Where a label web enters its feeder, this block leads it onto the deck and ties the feeder's two side plates together, 51 mm apart. Measured from the lower rear corner of the deck, x forward and z up, the deck's web floor is 7.4 mm high, and the web arrives from under an 18 mm roller whose axis is at (-71, 12). M3 screws come through 3.4 mm holes in both plates at (-8, -1) and (6, -11). Behind the deck, the plates' top edges are 7.5 mm high. An 8 mm bar crosses at (25, -14) and must stay clear. The web is 15 to 31 mm wide and pulls with less than 10 N; its printed labels mustn't be scratched or catch on an edge. The room is dry, and 300 blocks are needed a year.

The web leaves the roller at z 3 and has to climb to the deck's floor at 7.4. The block's top is at 7.5, so that the web steps down by 0.1 mm onto the deck and doesn't catch its end. The screws alone don't ensure this: they have 0.2 mm of play in the plates' holes, and a block that sits so much too low leaves a step up of 0.1 mm. Before they are tightened, the block's top must therefore be set flush with the plates' top edges, with a straightedge laid across them. The rear top edge has a 5 mm radius, over which the web bends gently.

As a spacer, the block is milled from 6061 bar to exactly 51 mm. Two M3 threads in each side, 9 mm deep, stop the plates from turning about a single screw. To spread those screws, the block reaches 13 mm forward under the deck in a step, with 0.2 mm of clearance below and behind the deck so that it doesn't disturb the deck's own seat. It ends 8 mm short of the crossing bar.

Tumbling takes the burrs off the edges that the web and the operator's fingers meet. There is one further M3 thread in the rear face.

The model, in FreeCAD:

```python
"""Entry block. Its x and y are the brief's x and z, with the deck's lower rear corner at (-18, 164); its z runs across, from one side plate to the other."""

import math
import FreeCAD as App
import Part
from FreeCAD import Vector

HEAD_W = 51
HEAD_TOP = 164
ENTRY_TOP = 171.5
DECK_REAR = -18
ENTRY_SIDE = [(-26, 163), (-12, 153)]
PITCH = {1.6: 0.35, 2: 0.4, 2.5: 0.45, 3: 0.5, 4: 0.7, 5: 0.8, 6: 1, 8: 1.25}
CORE = {1.6: 1.25, 2: 1.6, 2.5: 2.05, 3: 2.5, 4: 3.3, 5: 4.2, 6: 5, 8: 6.8}
POINT = math.tan(math.radians(20))  # of a 140 degree drill
X = Vector(1, 0, 0)
Z = Vector(0, 0, 1)


def level(points, z):
    return [(*p, z) for p in points]


def tapped(points, way, size, depth):
    """Blind threads, with the core hole three pitches deeper."""
    core, deep = CORE[size] / 2, depth + 3 * PITCH[size]
    into = way * -1
    tools = []
    for point in points:
        p = Vector(*point)
        tools += [
            Part.makeCylinder(size / 2, depth, p, into),
            Part.makeCylinder(core, deep, p, into),
            Part.makeCone(core, 0, core * POINT, p + into * deep, into),
        ]
    return tools


def side_threads(places):
    """Threads for the screws of the two side plates, in a block that lies between them."""
    return tapped(level(places, 0), Z * -1, 3, 9) + tapped(level(places, HEAD_W), Z, 3, 9)


radius = 5
diagonal = radius * math.sqrt(0.5)
corners = [
    Vector(-68, ENTRY_TOP - radius, 0),
    Vector(-68, 147, 0),
    Vector(-5, 147, 0),
    Vector(-5, HEAD_TOP - 0.2, 0),
    Vector(DECK_REAR - 0.2, HEAD_TOP - 0.2, 0),
    Vector(DECK_REAR - 0.2, ENTRY_TOP, 0),
    Vector(-68 + radius, ENTRY_TOP, 0),
]
middle = Vector(-68 + radius - diagonal, ENTRY_TOP - radius + diagonal, 0)
rounding = Part.Arc(corners[-1], middle, corners[0]).toShape()
outline = Part.Wire(Part.makePolygon(corners).Edges + [rounding])

block = Part.Face(outline).extrude(Vector(0, 0, HEAD_W))
block = block.cut(side_threads(ENTRY_SIDE) + tapped([(-68, 160, 30)], X * -1, 3, 6))

result = block.removeSplitter()
Part.show(result)
```
